- Covers the turning seam between a robot's joint housing and the next link, and holds a rubber seal at each end.
- Datum: the housing's end face, z = 0. The link's rim faces it at z = 15.5 mm and turns at up to 180°/s, a full turn each way.
- Inside stands a fixed steel bearing race, 90 mm in diameter.
- The housing's end is 95 mm in diameter and the link's rim 95.5 mm. The band should not stand out beyond them.
- Each seal needs a seat 93.2 mm in diameter, with a stop 3.4 mm from the face that it seals. Its lip needs a 0.8 mm opening at that face.
- It bears only the seals' pressure and an occasional knock.
- Workshop dust and splashes.
- 1,600 a year.

The band may touch a painted link that turns, so I make it of acetal, which slides dry and does not scratch. It needs no paint either, as the colour goes right through.

Its outside is 95 mm, flush with the housing. It is 13.9 mm wide, which leaves the 0.8 mm opening at each end for the seal lips.

A rib in the middle of the bore, 90.2 mm in diameter, rides on the race with 0.1 mm of play all round. It keeps the band central and gives both seals their stop. Beside the rib, the bore opens to 93.2 mm for the seals. Only 0.9 mm of wall remains there, enough for a ring that carries no load.

All its surfaces are round about one axis, so it is turned from tube. Most of the tube's wall still becomes chips, but far less than from solid bar, and 1,600 a year do not call for a mould.

The part in CadQuery (millimetres):

```python
"""Band 20."""

import cadquery as cq

SEAM_GAP = 0.8  # at each edge of a band; the lip of a seam seal shows in it
SEAM_SEAL = (1.6, 2, 3.4, 0.25)  # radial room for its body, where that begins and ends from the sealed face, squeeze of its lip

band = 95
band_width = 15.5  # from the housing to the link
race = 90

# z = 0 is the housing's face; the rib in its bore lies between the two seam seals.
wall, _, end, _ = SEAM_SEAL
rebate, low, high = race + 2 * wall, SEAM_GAP, band_width - SEAM_GAP

result = (
    cq.Workplane("XY", origin=(0, 0, low))
    .circle(band / 2)
    .circle((race + 0.2) / 2)
    .extrude(high - low)
    .faces(">Z").workplane(origin=(0, 0, high)).hole(rebate, end - SEAM_GAP)
    .faces("<Z").workplane(origin=(0, 0, low)).hole(rebate, end - SEAM_GAP)
    .faces("<Z or >Z").edges().chamfer(0.2)
)
```
